Front half of the housing for a drone's small tilting camera; 100,000 a year. Origin where the tilt axis (x) crosses the lens axis (z, forward); y up. The halves meet at z 0.

- Camera module: 8 × 8 mm from z −0.6 to 2.4, then a 7 mm lens holder to z 6.5 and a 6 mm lens to z 7. The horizon should sit level within about half a degree.
- Back half: 1.6 mm holes at x ±5.7; screws of 1.4 mm reach to z 4.2. Its two tongues, 2.2 mm wide, enter 1 mm deep at y ±4.95 to ±6.
- Side pieces: faces at x ±11. Each has a 4.2 mm pin that reaches in to x ±8.4, and a key 1.5 mm wide out to radius 3.65, which points 30° forward of straight up and limits the tilt to 60°, from level downward. O-rings, 8 mm inside and 10 mm outside, press on the ends of the housing at x ±10.5.
- Ground: 13.6 mm from the tilt axis at any angle.

Users turn it by its front. Shield the lens from fingers.

Parting the housing on the tilt axis lets both halves be injection moulded in ABS along the lens, each with half of the pin bores. Walls are 1.1 mm.

The ends are a drum of 10.4 mm diameter, just enough for the O-rings to bear on. The middle swells to 14.4 mm for the module. Each end has a 4.3 mm bore and a slot beside it, whose sides meet the key after 60° of tilt.

The barrel is 14.1 mm across and ends at z 10, so the lens lies 3 mm behind the rim, away from fingers. Its rim passes about 12.0 mm from the tilt axis and clears the ground. Four steps lead in to a 6.1 mm hole for the lens.

Four ribs stand 0.03 mm off the module's upper and lower sides, which holds it within about half a degree in the housing. Bosses at x ±5.7 take the screws.

The slot's end and the bore keep the horizon level. For 60° of tilt the slot must be 4.4 mm wide, wider than the pin, so nothing bears on the pin from above. With a straight end to the slot and a 4.4 mm bore, an end of the housing could sink 0.49 mm with the lens level, until the key met the slot's end, or rise 0.1 mm. That 0.59 mm over the 20 mm between the ends would tip the picture by up to 1.7°. So the slot's end follows an arc of 3.68 mm radius about the tilt axis, 0.03 mm over the key. As the key slants, an end can still slip forward under it and sink: by 0.09 mm in a 4.4 mm bore, which with the rise would leave 0.54°. The bore is therefore 4.3 mm, which still lets a pin turn that is only moved by hand. An end can then sink 0.06 mm or rise 0.05 mm, which leaves 0.3°. The module is glued in while it is pressed onto its two lower ribs, which takes up its play; a difference of 0.01 mm between these ribs adds 0.1°: about 0.4° in all.

The back half's designer is asked for the same 4.3 mm bore and 3.68 mm arc, as the key passes into that half when the camera tilts down.

The part in CadQuery (millimetres):

```python
"""Camera front."""

import math
import cadquery as cq

WALL = 1.1
FINE_DRAFT = 0.5  # ribs, bores and guides
LEAD_IN = 0.3
SMALL_SCREW_L = 6
SMALL_PILOT = 1.1
SMALL_BOSS = 3.4
TILT = 60
DRUM_R, DRUM_HALF, BALL_R, BALL_HALF = 5.2, 10.5, 7.2, 8.2
BARREL_R, BARREL_L, BARREL_ROOM_L = 7.05, 10, 6.5
BEZEL_R, BEZEL_STEPS, BEZEL_STEP = 6.2, 4, 0.55
LENS_D = 6
SENSOR_W = 8
SENSOR_FRONT = 2.4
SENSOR_RIB_X, SENSOR_PLAY = 2.7, 0.03  # four ribs keep the module square in the housing within about half a degree
TRUNNION_D = 4.2
KEY_R = 2.9
KEY_D = 1.5
HALF_SCREWS, HALF_SCREW_Z = [(-5.7, 0), (5.7, 0)], -1.8


def lean(height, draft=FINE_DRAFT):
    return abs(height) * math.tan(math.radians(draft))


def both_sides(half):
    """The closed outline whose right half runs through these points."""
    points = [*half, *((-x, y) for x, y in reversed(half) if x)]
    return [*points, points[0]]


def pad(xs, ys, z0, z1, draft=FINE_DRAFT):
    """A rib, block or pocket that spans xs and ys at z0 and narrows toward z1."""
    (x0, x1), (y0, y1) = sorted(xs), sorted(ys)
    plane = cq.Plane(origin=((x0 + x1) / 2, (y0 + y1) / 2, z0), xDir=(1, 0, 0), normal=(0, 0, z1 - z0))
    return cq.Workplane(plane).rect(x1 - x0, y1 - y0).extrude(abs(z1 - z0), taper=draft)


def posts(places, d, z0, z1, draft=FINE_DRAFT):
    """Bosses or holes that are d across at z0 and narrow toward z1."""
    height = abs(z1 - z0)
    post = cq.Solid.makeCone(d / 2, d / 2 - lean(height, draft), height, cq.Vector(0, 0, z0), cq.Vector(0, 0, z1 - z0))
    return cq.Workplane("XY").pushPoints(places).eachpoint(lambda loc: post.moved(loc))


def span(width, centre=0):
    return centre - width / 2, centre + width / 2


ORIGIN = [(0, 0)]


def drum(inset):
    """One half of the drum and the ball at its middle."""
    ball, neck, shoulder = BALL_R - inset, DRUM_R - inset, BALL_HALF - inset
    profile = (
        cq.Sketch()
        .polygon(both_sides([(DRUM_HALF + 1, 0), (DRUM_HALF + 1, neck), (shoulder, neck), (shoulder - 1, ball)]))
        .vertices(">Y")
        .fillet(2 - inset)
    )
    return (
        cq.Workplane("XY")
        .placeSketch(profile)
        .revolve(360, (0, 0, 0), (1, 0, 0))
        .intersect(pad(span(2 * (DRUM_HALF - inset)), span(20), 0, 10))
    )


def trunnion_seats():
    """In each end a bore for the side piece's pin, and over it a slot whose sides stop the tilt on the side piece's key, and whose round end rests on it."""
    depth = WALL / 2 + 0.1
    length = KEY_R + KEY_D / 2 + 0.1
    width = 2 * KEY_R * math.sin(math.radians(TILT / 2)) + KEY_D
    # the slot's end runs close over the key, which keeps the horizon level
    slot_end = cq.Workplane("YZ").circle(KEY_R + KEY_D / 2 + 0.03).extrude(depth, both=True)
    bore = cq.Workplane("YZ").circle(TRUNNION_D / 2 + 0.05).extrude(depth, both=True)
    seat = (
        cq.Workplane("YZ")
        .center(length / 2, 0)
        .rect(length, width)
        .extrude(depth, both=True)
        .intersect(slot_end)
        .union(bore)
    )
    left, right = span(2 * DRUM_HALF - WALL)
    return seat.translate((left, 0, 0)).union(seat.translate((right, 0, 0)))


front = drum(0).union(posts(ORIGIN, 2 * BARREL_R, 0, BARREL_L)).faces(">Z").edges().fillet(0.4)

# the room inside, less the screws' bosses and the ribs that square the sensor
room = (
    drum(WALL)
    .union(posts(ORIGIN, 2 * (BARREL_R - WALL - 0.05), 0, BARREL_ROOM_L))
    .cut(posts(HALF_SCREWS, SMALL_BOSS - 0.1, BARREL_ROOM_L, 0))
)
face, shrunk = SENSOR_W / 2 + SENSOR_PLAY - lean(BARREL_ROOM_L - SENSOR_FRONT), lean(BARREL_ROOM_L - LEAD_IN)
for x in span(2 * SENSOR_RIB_X):
    for side in (-1, 1):
        room = room.cut(pad(span(1.15, x), (side * face, side * BALL_R), BARREL_ROOM_L, LEAD_IN))
        room = room.cut(pad(span(1.15 - 2 * shrunk, x), (side * (face + shrunk), side * BALL_R), LEAD_IN, 0, 40))
front = front.cut(room)

for k in range(BEZEL_STEPS):
    d = 2 * BEZEL_R - k * (2 * BEZEL_R - LENS_D) / BEZEL_STEPS
    front = front.cut(posts(ORIGIN, d, BARREL_L - k * BEZEL_STEP, BARREL_L - (k + 1) * BEZEL_STEP, 25))

lens_hole = cq.Workplane("XY", origin=(0, 0, BARREL_ROOM_L)).circle((LENS_D + 0.1) / 2).extrude(BARREL_L - BARREL_ROOM_L)
pilots = cq.Workplane("XY").pushPoints(HALF_SCREWS).circle(SMALL_PILOT / 2).extrude(HALF_SCREW_Z + SMALL_SCREW_L + 1)
front = front.cut(lens_hole).cut(trunnion_seats()).cut(pilots)

result = front
```
